Two of these spring contacts carry a toy quadcopter's whole supply, up to 7 A, from its sliding battery to the circuit board above, so 400,000 are needed a year. Measured from the centre of a 1.4 mm hole in the 0.8 mm board, at its underside, the battery's flat gold pad lies 5.45 mm below, give or take 0.15 mm for the battery's play in its bay, and is to be touched about 1 mm behind the hole; the battery comes from the rear with a square board edge at pad height. The spring passes through a slot 3.6 mm wide, from 2.7 mm ahead of the hole to 8.4 mm behind it, in a floor that lies 2.9 to 4.2 mm below the board. It must press with at least 1 N, through vibration and 1.5 m falls, without prising itself off the board.

Force and current together call for phosphor bronze strip, 0.3 mm thick and 2.5 wide, stamped, bent and gold plated.

The contact is a C. Its foot lies flat under the board for about 8 mm and is soldered there. The arm turns back below it and touches the pad under the foot, so the load as a whole presses the joint on. Only at the ankle, where the strip bends down from the foot, does the arm's moment of 1.4 × 7.6 = 11 N mm pull at the solder, so a full fillet belongs in that bend. A 1 mm tab at the toe goes through the hole and pins it.

The free spring reaches 0.8 mm below the pad, which gives about 1.4 N. It also pushes the battery down through its play of 0.15 mm, and there 1.4 × 0.65 / 0.8 = 1.1 N is left, still over 1 N. With a reach of 8.4 mm and a section modulus of 0.0375 mm³, the stress is 1.4 × 8.4 / 0.0375 = 314 MPa. A fall can throw the battery up through its play, and then it is 314 × 0.95 / 0.8 = 373 MPa, still within hard bronze's range. The arm slopes at 28°, so the arriving edge lifts it, and the tip turns up at 30° for the way out.

The bends have an inner radius of 0.6 mm, twice the thickness. The current's path is about 2 mΩ, or 0.1 W at 7 A.

The model, in CadQuery:

```python
"""Battery contact. A C-shaped spring. Its foot is soldered flat under the board and reaches past the knee, so the load as a whole presses it on; a tab pins its toe.
z = 0 is the board's underside and +Y points to the rear; the centre of the board's hole lies at x = 0, y = -9.45."""

import math
import cadquery as cq

PACK_TOP = 12
PACK_WALL = 1.05
LID_Z = PACK_TOP - PACK_WALL
CONTACT_W = 2.5
CONTACT_T = 0.3
CONTACT_R = 0.6
CONTACT_FOOT, CONTACT_NECK, CONTACT_TAB = 9.7, 1.2, (1, 1.1)
CONTACT_STEM, CONTACT_TIP, CONTACT_FALL, CONTACT_RISE, CONTACT_PRELOAD = 0.4, 1.3, 28, 30, 0.8  # 1.4 N and 314 MPa
BOARD_Z = 16.4


def block(x0, x1, y0, y1, z0, z1):
    return cq.Workplane("XY").box(abs(x1 - x0), abs(y1 - y0), abs(z1 - z0)).translate(((x0 + x1) / 2, (y0 + y1) / 2, (z0 + z1) / 2))


def contact_arm():
    """The length of the contact's sloping arm that brings its knee the preload below the battery's pad."""
    drop = BOARD_Z - LID_Z + CONTACT_PRELOAD - CONTACT_STEM - 2 * (CONTACT_R + CONTACT_T)
    return drop / math.sin(math.radians(CONTACT_FALL))


def polar(centre, radius, angle):
    """The point at a radius and an angle in degrees about a centre."""
    a = math.radians(angle)
    return (centre[0] + radius * math.cos(a), centre[1] + radius * math.sin(a))


mid = CONTACT_R + CONTACT_T / 2
inner, outer = CONTACT_R, CONTACT_R + CONTACT_T

# centres of the bends, as (y, z)
toe = (mid - CONTACT_FOOT, CONTACT_R)
ankle = (-mid, -outer)
heel = (-mid, -outer - CONTACT_STEM)
knee = polar(heel, contact_arm(), 180 + CONTACT_FALL)

leaf_angle = CONTACT_FALL - 90
tip_angle = -90 - CONTACT_RISE
tip = polar(knee, CONTACT_TIP, 180 - CONTACT_RISE)

contact = (  # the foot lies against z = 0
    cq.Workplane("YZ")
    .moveTo(toe[0] - inner, CONTACT_TAB[1])
    .lineTo(toe[0] - inner, toe[1])
    .tangentArcPoint((toe[0], toe[1] - inner), relative=False)
    .lineTo(ankle[0], ankle[1] + outer)
    .tangentArcPoint((ankle[0] + outer, ankle[1]), relative=False)
    .lineTo(heel[0] + outer, heel[1])
    .tangentArcPoint(polar(heel, outer, leaf_angle), relative=False)
    .lineTo(*polar(knee, outer, leaf_angle))
    .tangentArcPoint(polar(knee, outer, tip_angle), relative=False)
    .lineTo(*polar(tip, outer, tip_angle))
    .lineTo(*polar(tip, inner, tip_angle))
    .lineTo(*polar(knee, inner, tip_angle))
    .tangentArcPoint(polar(knee, inner, leaf_angle), relative=False)
    .lineTo(*polar(heel, inner, leaf_angle))
    .tangentArcPoint((heel[0] + inner, heel[1]), relative=False)
    .lineTo(ankle[0] + inner, ankle[1])
    .tangentArcPoint((ankle[0], ankle[1] + inner), relative=False)
    .lineTo(toe[0], toe[1] - outer)
    .tangentArcPoint((toe[0] - outer, toe[1]), relative=False)
    .lineTo(toe[0] - outer, CONTACT_TAB[1])
    .close()
    .extrude(CONTACT_W / 2, both=True)
)
for side in (-1, 1):
    contact = contact.cut(block(side * CONTACT_TAB[0] / 2, side * CONTACT_W, -CONTACT_FOOT - 1, CONTACT_NECK - CONTACT_FOOT, -1, CONTACT_TAB[1]))

result = contact
```
